Lower half of a quadcopter's slide-in battery. Datum: aircraft centreline; y rearward, z from the floor.

- Bay: floor top at z 11.4, 0.9 mm thick; guide rails 35.9 mm apart; front stop at y −12.7.
- The battery must lock behind a floor edge at y 69.3, in a window 19.2 mm wide. A thumb from below releases it and draws it out, along a slot 12 mm wide that runs rearward.
- Two stacked cells, each 33 × 66 × 8 mm and 35 g, from y −2 to 64, z 14.35 up, on a 2 mm foam pad with 1.5 mm end cushions. Their ends must not bear on anything hard.
- Upright circuit board, 1 mm thick, front face at y −5.6. A contact block 10.6 mm wide and a USB-C socket reach forward from it, from z 17.7 up.
- Lid at z 30.5; 1.4 mm screws, entering 4.1 mm, at (±12.5, −9.5) and (±13.2, 67.7).
- The tub's end closes the bay's mouth, flush with the hull's tail, which at z 30.5 reaches y 79.3 on the centreline and leans in 6° downward, to a lower edge rounded by 4 mm.
- 100,000 a year; no slides.

The latch is cut from the tub's own floor, so it costs no extra piece. It is a tongue 18 mm wide, 17 long and 1.5 thick, with a barb 1 mm deep that drops behind the bay's edge. To pass over the edge it lifts 0.95 mm at the barb's front corner, 14.6 mm from the root, which strains it by 1.5 × 1.5 × 0.95 / 14.6² = 1.0%. ABS takes that at every battery change, but not at a sharp corner, so the slits beside the tongue have their corners at its root rounded by 0.5 mm, and its top runs into the rib across the root with the same radius. That rib stands 0.6 mm ahead of the slits' ends, which leaves room for the round. Ribs at its root keep the rest of the thin floor from bending with it. If they ended only 0.1 mm under the lower cell, the foam pad would give in a hard landing and the soft pouch would land on their bare edges. So they end 0.6 mm under it, at z 13.75, with their top edges rounded by 0.3 mm, and 0.5 mm foam tape is laid over them before the cells go in. With the floor they are 2.3 mm deep, where the higher ribs would be 2.8, and about (2.3 / 2.8)³ = 55% as stiff: as the latch lifts, the floor bends more and the tongue less. A small ridge under the barb gives the thumb something to pull.

The rest is a box with a 0.9 mm skin, injection moulded and open at the top. Its sides lean 0.6° to leave the mould and run 0.12 mm from the rails. Its end follows the hull's tail, but as drawn its lower edge is sharp and stands up to 1.1 mm proud of the hull's rounded one. Before the tub is made, carry the hull's round across it, and keep the skin 0.9 mm thick behind.

Bulkheads at both ends hold the cells through their cushions, and the front pair also backs the circuit board in its seat. A notch in the front wall, open at the top, frees the contacts and the charging socket without a slide. Four bosses take the lid's screws.

The model, in build123d:

```python
"""Pack tub."""

import math
from functools import cache
from build123d import *

WALL = 0.9
SKIN = 0.9
RIB = 0.9
DRAFT = 1.0
CORE_DRAFT = 0.6  # on ribs, bosses and bores
SHUT_OFF = 3.5  # lean of edges along which a mould's halves shut on each other
COVE = 0.45  # radius of inside corners
SMALL = dict(d=1.4, pilot=1.1, clear=1.6, well=3.1, boss=3.2)
BELLY_Z = 10.5
SEAM_Z = 30.5
BROW_Z = 45.4
SIDES = [(0, -105, 110, 0, 0.48), (21, -102, 12, -0.14, 0.44), (35.6, -89, 7, -0.15, 0.26), (38.6, -39.3, 5, -0.07, -0.25),
         (25.1, -19.5, 6, -0.18, -0.07), (21.7, 70, 5, -0.18, -0.12), (14, 75, 12, -0.14, -0.17), (0, 77, 45, 0, -0.18)]
HULL_FRONT = -62
HULL_DRAFT = 6
PACK_HALF, PACK_FRONT, PACK_Z, PACK_TOP, CAP_TOP = 18, -12.6, BELLY_Z + WALL + 0.05, 33.1, 40.5
PACK_BOARD_Y, PACK_SCREWS = -5.6, [(12.5, -9.5), (-12.5, -9.5), (13.2, 67.7), (-13.2, 67.7)]
CELL = (33, 66, 8)
CELL_PAD = (24, 32, 2)
CUSHION = (6, 15, 1.5)
BULKHEAD_Y = PACK_BOARD_Y + 1.25 + RIB
CELL_Y, CELL_Z = BULKHEAD_Y + CUSHION[2] + CELL[1] / 2, PACK_Z + SKIN + CELL_PAD[2]
LATCH_HALF = 9
LATCH_T = 1.5
LATCH_Y = (52, 69)
LATCH_SLIT = 1.1
LATCH_R = 0.5  # radius of the corners at the latch's root, which bend at every battery change
BARB_H = 1
THUMB_HALF = 6
POWER_BOARD = (30, -34, -14, 0.8)
POWER_Z = 16.9


def slope(angle):
    return math.tan(math.radians(angle))


def both(half):
    """A whole outline from its half at +x."""
    return [*half, *((-x, y, r) for x, y, r in reversed(half) if x)]


def oblong(x0, x1, y0, y1, r=0):
    return [(x0, y0, r), (x1, y0, r), (x1, y1, r), (x0, y1, r)]


def outline(corners, z=0, inset=0):
    """A closed wire at height z through corners (x, y, radius), moved inward by inset."""
    if sum(a[0] * b[1] - a[1] * b[0] for a, b in zip(corners, corners[1:] + corners[:1])) < 0:
        corners = corners[::-1]
    points, bends, edges = [Vector(x, y, z) for x, y, _ in corners], [], []
    ways = [(b - a).normalized() for a, b in zip(points, points[1:] + points[:1])]
    for k, (point, (_, _, r)) in enumerate(zip(points, corners)):
        a, b = ways[k - 1], ways[k]
        half = math.atan2(a.cross(b).Z, a.dot(b)) / 2
        inward, side = Vector(-a.Y - b.Y, a.X + b.X).normalized(), math.copysign(1, half)
        point, r = point + inward * inset / math.cos(half), r and max(r - side * inset, 0.3)
        run = r * abs(math.tan(half))
        bends.append((point - a * run, point + inward * side * r * (1 / math.cos(half) - 1), point + b * run))
    for bend, following in zip(bends, bends[1:] + bends[:1]):
        if (bend[2] - bend[0]).length > 1e-6:
            edges.append(Edge.make_three_point_arc(*bend))
        if (following[0] - bend[2]).length > 1e-6:
            edges.append(Edge.make_line(bend[2], following[0]))
    return Wire(edges)


def tapered(corners, root, tip, draft=DRAFT, inset=0):
    """A solid with that outline at height root, narrowing by the draft toward height tip."""
    face, way = Face(outline(corners, 0, inset)), Vector(0, 0, abs(tip - root))
    solid = Solid.extrude_taper(face, way, draft) if draft else Solid.extrude(face, way)
    return Pos(0, 0, root) * (solid if tip > root else solid.mirror(Plane.XY))


def slab(x0, x1, y0, y1, z0, z1):
    return Solid.make_box(abs(x1 - x0), abs(y1 - y0), abs(z1 - z0), Plane((min(x0, x1), min(y0, y1), min(z0, z1))))


def across(profile, x0, x1, inset=0):
    """A side profile of corners (y, z, radius), drawn out from x0 to x1."""
    return Plane.YZ * tapered(profile, x0, x1, 0, inset)


def peg(x, y, d, root, tip, draft=CORE_DRAFT):
    """A round boss or core pin of diameter d at its tip, growing by the draft toward its root."""
    plane, length = Plane((x, y, root), z_dir=(0, 0, tip - root)), abs(tip - root)
    return Solid.make_cone(d / 2 + length * slope(draft), d / 2, length, plane) if draft else Solid.make_cylinder(d / 2, length, plane)


def rib(x0, x1, y0, y1, root, tip):
    """A rib that has this plan at its tip."""
    return tapered(oblong(x0, x1, y0, y1), root, tip, CORE_DRAFT, -abs(tip - root) * slope(CORE_DRAFT))


def pilot(screw, x, y, mouth, floor):
    """The core hole for a screw, with its lead-in."""
    way = math.copysign(0.3, floor - mouth)
    return peg(x, y, screw["pilot"], mouth, floor, 0) + peg(x, y, screw["pilot"], mouth - way / 3, mouth + way, 40)


def web(a, b, root, tip, thickness=RIB):
    """A straight rib between two points of the plan."""
    way = Vector(b) - Vector(a)
    return Pos(*a) * Rot(0, 0, math.degrees(math.atan2(way.Y, way.X))) * rib(0, way.length, -thickness / 2, thickness / 2, root, tip)


def edges_at(solid, z):
    return [e for e in solid.edges() if abs(e.bounding_box().min.Z - z) < 1e-3 and abs(e.bounding_box().max.Z - z) < 1e-3]


def eased(solid, z, r):
    """Rounds the edges that lie at height z."""
    return solid.fillet(r, edges_at(solid, z)) if r > 0.25 else solid


def corners_of(solid, way, *features):
    """The sharp outside (+1) or inside (-1) corners of a solid: all of them, or those round these features of it."""
    sides, boxes = {}, [feature.bounding_box() for feature in features]
    for face in solid.faces():
        for edge in face.edges():
            sides.setdefault(edge, []).append(face)
    near = lambda point: not boxes or any(all(low - 0.01 < at < high + 0.01 for low, at, high in zip(box.min, point, box.max)) for box in boxes)
    turn = lambda edge, a, b: a.normal_at(edge @ 0.5).cross(b.normal_at(edge @ 0.5)).dot(edge % 0.5)
    return [edge for edge, faces in sides.items() if len(faces) == 2 and near(edge @ 0.5) and way * turn(edge, *faces) > 0.3]


def ring(z):
    return both([(x + (z - BROW_Z) * lean_x, y + (z - BROW_Z) * lean_y, r) for x, y, r, lean_x, lean_y in SIDES])


def flanks(inset, z0, z1):
    return Solid.make_loft([outline(ring(z), z, inset * 1.04) for z in (z0, z1)], ruled=True)


def hull_plan():
    waist, *tail = [corner for corner in ring(SEAM_Z) if corner[0] >= 0][4:]
    return both([(waist[0] + (waist[0] - tail[0][0]) * (waist[1] - HULL_FRONT) / (tail[0][1] - waist[1]), HULL_FRONT, 13), *tail])


POWER_TOP = POWER_Z + POWER_BOARD[3]
CONTACT_HALF = 5.3


@cache
def pack_form(way, inset):
    """The battery's lid (+1) or tub (-1); its end continues the body's tail."""
    root, far = SEAM_Z - way * inset, (PACK_TOP if way > 0 else PACK_Z) - way * inset
    case = eased(tapered(oblong(-PACK_HALF, PACK_HALF, PACK_FRONT, 95, 1.6), root, far, CORE_DRAFT, inset), far, 0 if inset else 0.8)
    if way < 0:
        return case & tapered(hull_plan(), SEAM_Z + 2, PACK_Z - 1, HULL_DRAFT, inset - 2 * slope(HULL_DRAFT))
    if not inset:  # for the lid only: its end rises as a cap at the tail
        case += tapered(oblong(-PACK_HALF, PACK_HALF, 70, 95), SEAM_Z, CAP_TOP, CORE_DRAFT) - tapered(ring(CAP_TOP), CAP_TOP + 1, SEAM_Z - 1, DRAFT, SKIN)
    return case & flanks(inset, SEAM_Z - 2, CAP_TOP + 1)


def pack_mouth():
    """The notch in the tub's front for the contact block and the charging socket."""
    return tapered(oblong(-CONTACT_HALF, CONTACT_HALF, PACK_FRONT - 2, PACK_FRONT + 2), SEAM_Z + 1, POWER_TOP - 0.1, SHUT_OFF, -0.2 - (SEAM_Z + 1.1 - POWER_TOP) * slope(SHUT_OFF))


floor, (root, tip), free, rim = PACK_Z + SKIN / 2, LATCH_Y, LATCH_HALF + LATCH_SLIT, SEAM_Z - 0.5
barb = [(tip - 5, PACK_Z + 0.1, 0), (tip - 2.4, PACK_Z - BARB_H, 0), (tip, PACK_Z - BARB_H, 0), (tip, PACK_Z + 0.1, 0)]
rear = 2 * CELL_Y - BULKHEAD_Y
top, brace, back = PACK_Z + LATCH_T, CELL_Z - 0.6, root - 0.6  # tops of the tongue and of the ribs at its root, and the face of the rib across
tongue = [(back - 1, floor, 0), (tip, floor, 0), (tip, top, 0), (back, top, LATCH_R), (back, top + LATCH_R, 0), (back - 1, top + LATCH_R, 0)]
with BuildPart() as tub:
    add(pack_form(-1, 0) - pack_form(-1, SKIN))
    add([peg(x, y, SMALL["boss"], floor, SEAM_Z) for x, y in PACK_SCREWS])
    add([(rib(x - 1.2, x + 1.2, PACK_FRONT, y, floor, SEAM_Z) + web((x, y), (x, PACK_BOARD_Y - 0.25), floor, rim)) & pack_form(-1, SKIN / 2) for x, y in PACK_SCREWS[:2]])
    # bulkheads stop the cells at both ends; the board stands in a seat between the front ones and the bosses
    add([rib(s * (free + 0.3), s * 19, y, y + RIB, floor, rim) & pack_form(-1, SKIN / 2) for s in (1, -1) for y in (BULKHEAD_Y - RIB, rear)])
    fillet(corners_of(tub.part, -1), COVE)
    add([pack_mouth(), slab(1.5 - PACK_HALF, PACK_HALF - 1.5, PACK_BOARD_Y - 0.02, PACK_BOARD_Y + 1.02, PACK_Z + SKIN, CELL_Z)], mode=Mode.SUBTRACT)
    # the latch is a tongue of the floor, with ribs at its root; a thumb lifts it by the barb, and draws the battery out by the ridge
    add(across(tongue, -LATCH_HALF - LATCH_SLIT / 2, LATCH_HALF + LATCH_SLIT / 2))
    # foam tape 0.5 thick lies on the ribs, under the lower cell; the rib across is a hair higher, so that the rounded edges meet cleanly
    add([eased(web((-PACK_HALF, back - 1.2), (PACK_HALF, back - 1.2), floor, brace + 0.02, 2.4), brace + 0.02, 0.3) & pack_form(-1, SKIN / 2),
         *(eased(web((x, root - 16), (x, root - 1), floor, brace, 1.2), brace, 0.3) for x in (-7.5, -2.5, 2.5, 7.5))])
    slit = both([(LATCH_HALF, tip, 0), (LATCH_HALF, root, LATCH_R), (free, root, LATCH_R), (free, tip + LATCH_SLIT, 0)])
    add(tapered(slit, PACK_Z - 1, CELL_Z, 0), mode=Mode.SUBTRACT)
    add([across(barb, 0.1 - LATCH_HALF, LATCH_HALF - 0.1), rib(1 - THUMB_HALF, THUMB_HALF - 1, tip - 1.4, tip - 0.2, PACK_Z, PACK_Z - BARB_H - 0.8)])
    add([pilot(SMALL, x, y, SEAM_Z, SEAM_Z - 6) for x, y in PACK_SCREWS], mode=Mode.SUBTRACT)

result = tub.part
```
